A small aluminium connector box is screwed to the rear of a robot's iron foot, over a 12 mm hole that carries sensor wires. This part keeps water out of the joint between them.

- The box's face has a central opening, 19 x 19 mm with 5 mm corners.
- Round the opening lies a recess, 25.6 x 25.6 mm with 8.3 mm corners and 1 mm deep.
- Outside the recess the box seats metal to metal on a flat milled face.
- Two M4 screws, 16 mm to either side of the centre, pull the box down.
- The joint is hosed down; the target is IP67.
- It is laid in by hand, and 600 are needed a year.

The box stops on metal, so the recess alone decides how hard the seal is squeezed, however tight the screws are. A sheet 1.5 mm thick in a 1 mm recess is squeezed by a third. Solid rubber keeps its volume when it is pressed: the recess holds only 257 of the ring's 359 mm³, and the rest would be forced into the opening. Closed-cell foam gives up volume, yields easily and doesn't soak up water.

The inner edge follows the 19 mm opening. The outside is 25.2 mm square, which leaves 0.2 mm all round so that the ring drops in without buckling. That gives a web 3.1 mm wide. Both edges have round corners, 5 and 8.1 mm, so the web keeps its width there.

It is a flat ring with no holes, since both screws pass outside it. A steel-rule die cuts it from sheet in one stroke.

The model, in OpenSCAD:

```openscad
// Box gasket.

$fn = 96;

GASKET = 1.5;  // closed-cell foam, free
GASKET_WEB = 3.1;

// The four circles of a rounded rectangle.
function corners(u0, u1, v0, v1, r) =
    [[u1 - r, v0 + r, r], [u1 - r, v1 - r, r], [u0 + r, v1 - r, r], [u0 + r, v0 + r, r]];

BOX_ROOM = corners(-9.5, 9.5, -9.5, 9.5, 5);

// The outline that a band takes round circles [u, v, radius].
module band(circles, inset = 0) {
    hull()
        for (c = circles)
            translate([c[0], c[1]])
                circle(r = c[2] - inset);
}

module frame_gasket(mouth, width = GASKET_WEB) {
    difference() {
        band(mouth, -width);
        band(mouth);
    }
}

linear_extrude(height = GASKET)
    frame_gasket(BOX_ROOM);
```
